Two wafer arms run on a bridge in our inspection station. This part ties the bridge's posts together at the top and holds the lamp that shows the aligner a wafer's edge. The lamp must stay still over its sensor.

Datum: the aligner's axis at deck height, x towards the microscope, y towards the operator.
- Posts: tops at 405, y -247 to -233, x -84 to -17 and 311 to 374. M5 threads at y -240, x -58, -42, 342 and 360.
- A beam on their front faces, x -42 to 337, equally high, reaches y -223.
- Lamp holder, hanging from 405 down: x -84 to -16, y -140 to -72, with M5 threads at y -125, x -65 and -30. With its lamp it weighs 0.9 kg, centred at y -106.
- Another lamp's block lies flat against the first post's rear face and rises past 405.

Forty a year, for a clean room.

One flat plate does both jobs: 458 x 142 x 10 mm, milled from 6061 and anodised. It spans the posts from outer edge to outer edge. Its rear edge is flush with their rear faces, because anything further back would push the other lamp's block off its seat. To the front it runs 20 mm past the holder's screws.

The lamp hangs in front of the beam, so the plate works as a bracket. Counting only the 68 mm above the holder, 9 N at 127 mm from the post gives 9 x 127 / (68 x 10² / 6) = 1.0 MPa. Strength is no issue. The same strip bends by about 0.02 mm, which keeps the lamp in place.

Six M5 x 16 screws hold it, four into the posts and two into the holder. Their counterbores are 5.5 deep for heads of 5, so the top stays flat for wiping. The front corners have a radius of 2 mm and the rear ones 0.5.

The part in FreeCAD (millimetres):

```python
"""Bridge top."""

import FreeCAD as App
import Part
from FreeCAD import Vector

CLEARANCE = {2.5: 2.9, 3: 3.4, 3.5: 3.9, 4: 4.5, 5: 5.5, 6: 6.6, 8: 9, 10: 11}
CAP_HEAD = {2.5: 4.5, 3: 5.5, 3.5: 8, 4: 7, 5: 8.5, 6: 10, 8: 13}
Z = Vector(0, 0, 1)


def mid(span):
    return sum(span) / 2


def round_corners(shape, y, radius):
    """Fillet the upright edges at this y."""
    edges = [
        e for e in shape.Edges
        if abs(e.CenterOfMass.y - y) < 1e-4 and abs(e.CenterOfMass.z - mid(BRIDGE_TOP_Z)) < 1e-4
    ]
    return shape.makeFillet(radius, edges)


def clear(heads, d, grip, sink):
    """Clearance holes and counterbores in the piece that the screws clamp."""
    tools = []
    for head in heads:
        tools.append(Part.makeCylinder(CLEARANCE[d] / 2, grip, head, -Z))
        tools.append(Part.makeCylinder((CAP_HEAD[d] + (0.5 if d < 4 else 1)) / 2, sink, head, -Z))
    return tools


BRIDGE_X = (-84, 374)
BRIDGE_TOP_Z = (405, 415)
BRIDGE_POST_Y = (-247, -233)
BRIDGE_TOP_SCREWS = [Vector(x, mid(BRIDGE_POST_Y), BRIDGE_TOP_Z[1]) for x in (-58, -42, 342, 360)]
SENSOR_HOLDER_SCREWS = [Vector(x, -125, BRIDGE_TOP_Z[1]) for x in (-65, -30)]

part = Part.makeBox(
    BRIDGE_X[1] - BRIDGE_X[0],
    -105 - BRIDGE_POST_Y[0],
    BRIDGE_TOP_Z[1] - BRIDGE_TOP_Z[0],
    Vector(BRIDGE_X[0], BRIDGE_POST_Y[0], BRIDGE_TOP_Z[0]),
)
part = round_corners(part, BRIDGE_POST_Y[0], 0.5)
part = round_corners(part, -105, 2)
part = part.cut(clear(BRIDGE_TOP_SCREWS + SENSOR_HOLDER_SCREWS, 5, 10, 5.5))

result = part.removeSplitter()
Part.show(result)
```
